- This pin joins a stage spotlight's yoke to its pipe clamp. The lamp hangs from it and pans about it.
- Datum: top face of the yoke's bar, on the pan axis, up positive.
- Below: the yoke's bar is 5 mm thick. An M12 × 25 bolt comes up through it, with a 3.4 mm washer pair under its head.
- Around: the clamp's hub has a 17 mm bore, from +29 to +59 with the lamp hanging. The pin must hang on the hub's top face.
- From the side: an M6 screw in the hub at +44. Loose, it must let the pin turn but not rise out; tight, it must lock it.
- Above the hub: at most 6 mm high and 24 mm across, so that a 60.3 mm pipe can enter the clamp.
- Load: 120 N hanging, up to 8.6 N m of bending from the nose-heavy lamp, plus knocks.
- Indoors, dry; 1,500 a year.

Everything here is round about one axis, so the pin is turned from free-cutting steel bar and zinc plated.

The shank is 16.8 mm, which gives 0.2 mm of play in the hub. It is 59 mm long up to a head 22 mm across and 5 mm high, which bears on the hub and stays under the pipe's path. A groove 7 mm wide and 14 mm in diameter is centred at +44. The M6 screw runs in it, stops the pin from rising by its 1.4 mm shoulders, and locks pan when driven onto its floor. At the tapped hole, where the shank is weakest below the hub, the 8.6 N m gives only 8,600 / 344 = 25 MPa.

The yoke bolt enters 25 − 5 − 3.4 = 16.6 mm, so the M12 thread is 21 mm deep. The drill ends at 27 mm, which leaves 13.5 mm of solid steel below the groove. Both ends have 0.5 mm chamfers.

CAD program (CadQuery, mm):

```python
"""Hanger pin."""

import cadquery as cq

HANGER_RISE = 16
HANGER_D, HANGER_PLAY, HANGER_HEAD, HANGER_HEAD_H, HANGER_EDGE, HANGER_TAP, HANGER_DRILL = 17, 0.2, 22, 5, 0.5, 21, 27
HUB_TO = 43
PAN_SCREW_Z = 28
SHANK_D, SHANK_L = HANGER_D - HANGER_PLAY, HUB_TO + HANGER_RISE
NECK_D, NECK_W, NECK_Z = 14, 7, PAN_SCREW_Z + HANGER_RISE  # with the pin hanging, the pan screw runs in this groove and keeps it down


def washer(bore, d, thickness):
    return cq.Workplane("XY").circle(d / 2).circle(bore / 2).extrude(thickness)


def turned(*corners):
    return cq.Workplane("XZ").polyline(corners).close().revolve(360, (0, 0), (0, 1))


pin = (
    cq.Workplane("XY")
    .circle(SHANK_D / 2)
    .extrude(SHANK_L)
    .faces(">Z")
    .workplane()
    .circle(HANGER_HEAD / 2)
    .extrude(HANGER_HEAD_H)
    .faces("<Z or >Z")
    .edges()
    .chamfer(HANGER_EDGE)
    .cut(washer(NECK_D, HANGER_D, NECK_W).translate((0, 0, NECK_Z - NECK_W / 2)))
    .cut(turned((0, 0), (6, 0), (6, HANGER_TAP), (5.1, HANGER_TAP), (5.1, HANGER_DRILL - 1.9), (0, HANGER_DRILL)))
)

result = pin
```
